In a small bottle lift, a brass rod pushes the bottle up, and a nut on a turning lead screw drives the rod. This part joins rod and nut. Datum: the top face of the nut's flange, on the screw's axis.

1. The nut's flange is 25.4 mm across, with three 3.4 mm holes on a 19 mm circle. M3 screws come up through them and reach 7 mm above the datum.
2. The rod is 12.7 mm across and drilled 7.5 mm from below. Its lower end may be turned down to suit.
3. The 6.35 mm lead screw must pass through freely.
4. A fixed bush lies 75 mm above the datum when the lift is down. At least 65 mm of travel must remain.
5. Push: 7 N in use, 50 N if the lift runs against its end stop.
6. Indoors, with occasional beer drips; one part a year.

The foot is a plain ring, turned from aluminium bar with a reamed bore. At 25.4 mm across it matches the nut's flange.

The 11 mm bore takes a turned-down end of the rod. That leaves a rod wall of about 1.7 mm round its 7.5 mm drilling, and a shoulder that rests on the ring, so the push goes through metal and the bond only keeps the rod in. Over 7 mm of length the bond has π × 11 × 7 = 242 mm², or 0.2 MPa at 50 N.

Three M3 holes are tapped right through. They use the full 7 mm that the screws offer, with 2.5 mm of metal toward the bore and 1.7 mm outside. A 7 mm ring leaves 75 − 7 = 68 mm of travel.

CAD program (CadQuery, mm):

```python
"""Rod foot."""

import cadquery as cq

NUT_D = 25.4
NUT_SCREW_R = 9.5
FOOT_T, FOOT_BORE = 7, 11

result = (
    cq.Workplane("XY")
    .circle(NUT_D / 2)
    .circle(FOOT_BORE / 2)
    .extrude(FOOT_T)
    .faces(">Z")
    .workplane(origin=(0, 0, FOOT_T))
    .polarArray(NUT_SCREW_R, 60, 360, 3)
    .hole(3)
)
```
